This limb carries one rotor of a toy quadcopter and folds by hand against the body. From the rotor's axis at the motor's height (x outward, y to the left of that, z up), its hinge stands at (−51, −3.5), on a 3.5 mm pivot in a fork 6.6 mm high that starts at z = −3.7; the body stops the open arm at a lever of about 4 mm, and a knock of 8 N at the rotor must do no harm. A 7 × 16 mm motor lies along x with its face at x = −7.6 and drives an 11 mm gear on the rotor's shaft, whose upper bush, 3 mm across and 2 long, starts at z = 4.2; a cover closes everything from below, its 1.4 mm leaf runs on from x = −35.2 to the hinge as a detent that holds the arm open or folded, the motor's plug, 3.2 × 1.3 mm end-on, must pass up through the hinge, and 200,000 are needed a year.

Everything goes in from below, so the arm is an ABS channel with 1.1 mm walls, open underneath, which a mould can draw straight. The beam is 9.6 mm wide, just enough for the motor and two walls. Two saddles hold the can 10 and 22.4 mm from the rotor; a rib stands before its face and another behind, with room for a rubber pad.

The pod is 13.6 mm across, with a chamber of 11.6 mm for the gear. Its roof holds the bush in a 2.97 mm seat, a light press. Three ears round the pod and a boss in the beam take the cover's screws.

At the hinge, a 10 mm knuckle fills the fork with 0.12 mm of play above and below. A window of 1.8 × 3.7 mm passes the plug, and cores round the pivot avoid a thick lump. The 8 N knock makes 0.41 N·m there, or about 100 N on the stop, so a boss backs the neck's wall at that spot.

The model, in CadQuery:

```python
"""Front right arm."""

import cadquery as cq
from math import atan2, cos, degrees, radians, sin, tan

FAR = 90  # beyond every piece
DRAFT, BOSS_DRAFT = 0.6, 1  # degrees: polished flat walls, and all that is round
SHUT_OFF = 3  # degrees, where the halves of a mould close on each other
SLIP = 0.1  # each side of a piece that is laid in
PRESS = 0.99  # of the diameter: a plain seat, as tight as plastic bears for good
SCREW_L = 4
SCREW_PILOT = 0.95
BOSS_D = 3
WALL = 1
SEAM_W = 0.4
SEAM_DEPTH = 0.3
KNUCKLE_D = 10
FORK_GAP = 6.6
FORK_PLAY = 0.12
UPPER_LUG_H = 3.7
LUG_DISH = 0.3
PIVOT_D = 3.6
KNUCKLE_CORES, CORE_ARC, CORE_RADII, NECK_BOSS_D, NECK_BOSS_AT = (130, 208, 286), 60, (2.85, 3.95), 3.4, (5.6, 67)
WIRE_WINDOW = (1.8, 3.7)
LEAF_T = 1.4
LEAF_ROOT_X = -35.2
LEAF_ANGLE = 25
ARM = dict(fork_z=22.3, motor_z=26, length=51, offset=3.5, panel_edge=0.6, panel_start=-35)
ARM_WALL, BEAM_W, BEAM_LOW, BEAM_TOP, PANEL_STEP, BEAM_BEVEL = 1.1, 9.6, -3.4, 4.8, 0.4, 0.5
ROOF_Z, PANEL_END_X, NECK_KINKS, NECK_ROOTS = 3.4, -13.5, (8, 7), (115, -45)
NECK_BLEND = 3
NECK_TOP, NECK_RAMP, COLLAR_SEAM = 2.4, (10.3, 11.8), 14.2  # from the hinge
VENTS_X, VENT_W, VENT_H, VENT_DEEP, VENT_SHALLOW = (-24.3, -20.5, -16.7), 1.7, 1.4, 3, 1.3
POD_D, POD_BORE, POD_LOW, POD_TOP, POD_ROOF, POD_BEVEL, POD_BLEND = 13.6, 11.6, -5.1, 5.7, 4.6, 0.8, 0.4
POD_BOSS_D, POD_BOSS_TOP, POD_WINDOW_R, POD_WINDOW_ARC, POD_SILL = 5.4, 7.1, 3.3, 100, 3.9
EAR_D = 3.5
EAR_R = 8.3
EAR_ANGLES = (0, 130, -130)
EAR_TOP = 3.2
EAR_SEAM = -2.1
EAR_NECK = 2.4
COVER_SCREW_X = -32.5
MOTOR_D = 7
MOTOR_L = 16
MOTOR_X = -7.6
SADDLES_X = (-10, -22.4)
MOTOR_CAP_DEPTH = 0.4
BUFFER_SIZE = (2.5, 3, 3)
BUFFER_SQUEEZE = 0.5
BUFFER_Z = 1.45
CROWN_ROOT_Z = 2.4
SHAFT_D = 1.5
BUSH_D = 3
BUSH_L = 2
BUSH_PROUD = 0.4
LUG_ROOF = FORK_GAP + UPPER_LUG_H - LUG_DISH - WALL  # above the lower lug
COVER_SEAT_Z = BEAM_LOW + LEAF_T
BUFFER_X = MOTOR_X - MOTOR_L + MOTOR_CAP_DEPTH + BUFFER_SQUEEZE - BUFFER_SIZE[2]

at = (-ARM["length"], ARM["offset"])  # the knuckle
low = ARM["fork_z"] + FORK_PLAY - ARM["motor_z"]
high = low + FORK_GAP - 2 * FORK_PLAY
half = BEAM_W / 2


def slope(angle):
    return tan(radians(angle))


def polar(r, angle, about=(0, 0)):
    return about[0] + r * cos(radians(angle)), about[1] + r * sin(radians(angle))


def sector(r0, r1, direction, arc, z0, z1, draft=0):
    start, end = direction - arc / 2, direction + arc / 2
    return (
        cq.Workplane(origin=(0, 0, z0))
        .moveTo(*polar(r0, start))
        .lineTo(*polar(r1, start))
        .threePointArc(polar(r1, direction), polar(r1, end))
        .lineTo(*polar(r0, end))
        .threePointArc(polar(r0, direction), polar(r0, start))
        .close()
        .extrude(z1 - z0, taper=draft)
    )


def across(points, x0, x1):
    """Extrudes an outline in (y, z) along x."""
    return cq.Workplane("YZ", origin=(x0, 0, 0)).polyline(points).close().extrude(x1 - x0)


def along(points, y0, y1):
    """Extrudes an outline in (x, z) along y."""
    return cq.Workplane("XZ", origin=(0, y0, 0)).polyline(points).close().extrude(y0 - y1)


def block(x0, x1, y0, y1, z0, z1, draft=0):
    """A block that narrows by the draft on its way from z0 to z1."""
    grow = 0
    if draft < 0:
        grow = abs(z1 - z0) * slope(-draft)
        z0, z1, draft = z1, z0, -draft
    return (
        cq.Workplane(origin=((x0 + x1) / 2, (y0 + y1) / 2, z0))
        .rect(abs(x1 - x0) + 2 * grow, abs(y1 - y0) + 2 * grow)
        .extrude(z1 - z0, taper=draft)
    )


def boss(spot, d, z0, z1, draft=0):
    """A round boss or hole of diameter d at z0, which narrows by the draft toward z1."""
    h = abs(z1 - z0)
    foot, way = cq.Vector(*spot, z0), cq.Vector(0, 0, 1 if z1 > z0 else -1)
    if draft:
        return cq.Workplane(obj=cq.Solid.makeCone(d / 2, d / 2 - h * slope(draft), h, foot, way))
    return cq.Workplane(obj=cq.Solid.makeCylinder(d / 2, h, foot, way))


def rod(d, x0, x1):
    return cq.Workplane("YZ", origin=(x0, 0, 0)).circle(d / 2).extrude(x1 - x0)


def lead_in(spot, d, z, way, size=0.3):
    """Chamfers the mouth of a bore that runs from z in the direction way."""
    return boss(spot, d + 2 * size, z, z + way * (size + 0.05), 45)


def turned(body, revolved_angle):
    return body.rotate((0, 0, 0), (0, 0, 1), revolved_angle)


def pivot_d(below_root):
    return PIVOT_D - 2 * below_root * slope(DRAFT)


def from_knuckle(length, width, z0, z1, draft=0):
    """A radial slot that starts at the ring round the pivot."""
    slot = block(CORE_RADII[0], CORE_RADII[0] + length, -width / 2, width / 2, z0, z1, draft)
    return turned(slot, -LEAF_ANGLE).translate((*at, 0))


def beam_plan(z):
    """Beam and neck from above; the neck bends aside to the knuckle."""
    r = KNUCKLE_D / 2 - 0.2
    roots = [polar(r, -angle, at) for angle in NECK_ROOTS]
    kink = (at[0] + NECK_KINKS[1], half)
    bend = atan2(roots[1][1] - kink[1], kink[0] - roots[1][0])
    reach = NECK_BLEND * tan(bend / 2)
    return (
        cq.Workplane(origin=(0, 0, z))
        .moveTo(0, -half)
        .lineTo(at[0] + NECK_KINKS[0], -half)
        .lineTo(*roots[0])
        .lineTo(*roots[1])
        .lineTo(*polar(reach, 180 - degrees(bend), kink))
        .tangentArcPoint((kink[0] + reach, half), relative=False)
        .lineTo(0, half)
        .close()
    )


def vent(x, side, depth, z0, z1):
    """A notch in one long edge of the beam, open at z0."""
    y = side * (half - depth + VENT_W / 2)
    mouth, floor = VENT_W / 2, VENT_W / 2 - abs(z1 - z0) * slope(BOSS_DRAFT)
    return boss((x, y), VENT_W, z0, z1, BOSS_DRAFT).union(
        along([(x - mouth, z0), (x + mouth, z0), (x + floor, z1), (x - floor, z1)], y, side * (half + 1.5))
    )


# The top of neck and beam from the side
beam_top = [(at[0] - KNUCKLE_D, NECK_TOP), (at[0] + NECK_RAMP[0], NECK_TOP), (at[0] + NECK_RAMP[1], BEAM_TOP), (POD_D, BEAM_TOP)]


def arm_room():
    """The channel under the beam and neck, the pod's chamber, and in the knuckle its cores and the way for leaf and leads."""
    neck_roof, lag = NECK_TOP - ARM_WALL, 0.7
    inside = (
        beam_plan(POD_LOW - 1)
        .offset2D(-(ARM_WALL - 0.03), "intersection")
        .extrude(BEAM_TOP - POD_LOW + 1, taper=DRAFT)
    )
    inside = inside.intersect(
        along(
            [
                (beam_top[0][0], neck_roof),
                (beam_top[1][0] + lag, neck_roof),
                (beam_top[2][0] + lag, ROOF_Z),
                (POD_D, ROOF_Z),
                (POD_D, POD_LOW - 1),
                (beam_top[0][0], POD_LOW - 1),
            ],
            -FAR,
            FAR,
        )
    )
    inside = inside.cut(boss(at, KNUCKLE_D - 0.1, low, high + 1, -BOSS_DRAFT))
    # backs the neck at the open stop
    inside = inside.cut(boss(polar(NECK_BOSS_AT[0], -NECK_BOSS_AT[1], at), NECK_BOSS_D, max(low, BEAM_LOW), high + 1, -BOSS_DRAFT))
    for angle in KNUCKLE_CORES:
        inside = inside.union(sector(*CORE_RADII, -angle, CORE_ARC, low, high - ARM_WALL, BOSS_DRAFT).translate((*at, 0)))
    inside = inside.union(from_knuckle(WIRE_WINDOW[0] + 0.8, WIRE_WINDOW[1], low, neck_roof, BOSS_DRAFT))
    inside = inside.union(from_knuckle(*WIRE_WINDOW, low, high, BOSS_DRAFT))
    r = POD_BORE / 2
    chamber = (
        cq.Workplane("XZ")
        .polyline([(0, POD_LOW - 1), (r + 0.02, POD_LOW - 1), (r - 0.17, POD_ROOF - 0.4), (r - 0.6, POD_ROOF), (0, POD_ROOF)])
        .close()
        .revolve(360, (0, 0, 0), (0, 1, 0))
    )
    return inside.union(chamber).union(rod(MOTOR_D + 0.1, MOTOR_X - MOTOR_L - 0.1, MOTOR_X))


# beam and neck
part = beam_plan(BEAM_LOW).extrude(BEAM_TOP - BEAM_LOW, taper=DRAFT)
part = part.intersect(along([(at[0] - KNUCKLE_D, BEAM_LOW), (POD_D, BEAM_LOW), *beam_top[::-1]], -FAR, FAR))

# stepped panel, bevelled edges and vents
part = part.cut(
    cq.Workplane(origin=(0, 0, BEAM_TOP - PANEL_STEP))
    .polyline(
        [
            (ARM["panel_start"], -BEAM_W),
            (ARM["panel_start"], ARM["panel_edge"]),
            (PANEL_END_X - 1, ARM["panel_edge"]),
            (PANEL_END_X + 1, BEAM_W),
            (0, BEAM_W),
            (0, -BEAM_W),
        ]
    )
    .close()
    .extrude(PANEL_STEP + 0.1)
)
for side in (1, -1):
    edge = BEAM_TOP - PANEL_STEP - BEAM_BEVEL
    part = part.cut(across([(side * half, edge), (side * (half - 1), edge + 1), (side * half, edge + 1)], beam_top[2][0], 0))
    for x in VENTS_X:
        part = part.cut(vent(x, side, VENT_DEEP if side < 0 else VENT_SHALLOW + 0.3, BEAM_TOP + 0.1, BEAM_TOP - PANEL_STEP - VENT_H))
seam_x = at[0] + COLLAR_SEAM
part = part.cut(block(seam_x, seam_x + SEAM_W, -BEAM_W, BEAM_W, BEAM_TOP - SEAM_DEPTH, BEAM_TOP + 1))
for side in (1, -1):
    part = part.cut(block(seam_x, seam_x + SEAM_W, side * (half - SEAM_DEPTH / 2), side * BEAM_W, BEAM_TOP, BEAM_LOW))

# pod with its bearing boss, two windows and three ears
r = POD_D / 2 - (POD_TOP - POD_LOW) * slope(BOSS_DRAFT)
pod = (
    cq.Workplane("XZ")
    .polyline(
        [
            (0, POD_LOW),
            (POD_D / 2, POD_LOW),
            (r, POD_TOP - POD_BEVEL),
            (r - POD_BEVEL, POD_TOP),
            (POD_BOSS_D / 2 + 0.03, POD_TOP),
            (POD_BOSS_D / 2, POD_BOSS_TOP - 0.4),
            (POD_BOSS_D / 2 - 0.4, POD_BOSS_TOP),
            (0, POD_BOSS_TOP),
        ]
    )
    .close()
    .revolve(360, (0, 0, 0), (0, 1, 0))
    .faces("<Z")
    .edges()
    .fillet(POD_BLEND)
)
part = part.union(pod)
part = part.cut(sector(POD_WINDOW_R, POD_D, 0, POD_WINDOW_ARC, POD_SILL, POD_TOP + 1))
part = part.cut(sector(POD_WINDOW_R, POD_D / 2 - ARM_WALL - 0.7, 180, POD_WINDOW_ARC, POD_SILL, POD_TOP + 1))
for angle in EAR_ANGLES:
    ear = polar(EAR_R, angle)
    part = part.union(boss(ear, EAR_D, EAR_SEAM, EAR_TOP - 0.5, BOSS_DRAFT))
    part = part.union(boss(ear, EAR_D - 2 * (EAR_TOP - 0.5 - EAR_SEAM) * slope(BOSS_DRAFT), EAR_TOP - 0.5, EAR_TOP, 45))
    part = part.union(turned(block(EAR_R - 2, EAR_R, -EAR_NECK / 2, EAR_NECK / 2, EAR_SEAM, EAR_TOP - 0.6, DRAFT), angle))
part = part.union(boss(at, KNUCKLE_D, low, high, BOSS_DRAFT))
part = part.cut(arm_room())

# The room under each ear of the pod, where the cover's ear comes to lie
for angle in EAR_ANGLES:
    part = part.cut(boss(polar(EAR_R, angle), EAR_D + 0.1, EAR_SEAM, POD_LOW - 1, -SHUT_OFF))
    part = part.cut(
        turned(block(POD_D / 2 - 2, EAR_R, -EAR_NECK / 2 - SLIP, EAR_NECK / 2 + SLIP, EAR_SEAM, POD_LOW - 1, -SHUT_OFF), angle)
    )
for side in (1, -1):
    for x in VENTS_X:
        part = part.cut(vent(x, side, VENT_SHALLOW + 0.6, POD_LOW - 1, BEAM_LOW + VENT_H))
part = part.cut(from_knuckle(KNUCKLE_D / 2, WIRE_WINDOW[1], NECK_TOP, high))

# motor seat: two saddles, a rib in front of the can and one behind its rubber buffer
for x in SADDLES_X:
    part = part.union(block(x - 0.6, x + 0.6, 0.4 - half, half - 0.4, ROOF_Z + 0.4, 1, DRAFT))
part = part.cut(rod(MOTOR_D, MOTOR_X - MOTOR_L, MOTOR_X))
part = part.union(block(MOTOR_X, MOTOR_X + 1.9, 0.4 - half, half - 0.4, ROOF_Z + 0.4, CROWN_ROOT_Z + 0.2))
part = part.union(
    block(BUFFER_X - ARM_WALL, BUFFER_X + 0.03, 0.4 - half, half - 0.4, ROOF_Z + 0.4, BUFFER_Z - BUFFER_SIZE[0] / 2, DRAFT)
)
part = part.union(boss((COVER_SCREW_X, 0), BOSS_D, COVER_SEAT_Z, ROOF_Z + 0.3, -BOSS_DRAFT))
for side in (1, -1):  # the detent's leaf bends over these ribs
    part = part.union(
        block(LEAF_ROOT_X, LEAF_ROOT_X + 1, side * (half - ARM_WALL - 0.9), side * (half - 0.4), COVER_SEAT_Z, ROOF_Z + 0.3, -DRAFT)
    )
part = part.cut(boss((COVER_SCREW_X, 0), SCREW_PILOT, COVER_SEAT_Z, COVER_SEAT_Z + SCREW_L))
for angle in EAR_ANGLES:
    part = part.cut(boss(polar(EAR_R, angle), SCREW_PILOT, EAR_SEAM, EAR_SEAM + SCREW_L - 0.6))
part = part.cut(boss((0, 0), BUSH_D * PRESS, POD_ROOF, POD_ROOF + BUSH_L - BUSH_PROUD))
part = part.cut(lead_in((0, 0), BUSH_D * PRESS, POD_ROOF, 1))
part = part.cut(boss((0, 0), SHAFT_D + 0.5, POD_BOSS_TOP, POD_ROOF, BOSS_DRAFT))
bore = pivot_d(LUG_ROOF - FORK_GAP + FORK_PLAY) + 2 * SLIP
part = part.cut(boss(at, bore, high, low, DRAFT))
part = part.cut(lead_in(at, bore, high, -1))

result = part.mirror("XZ")
```
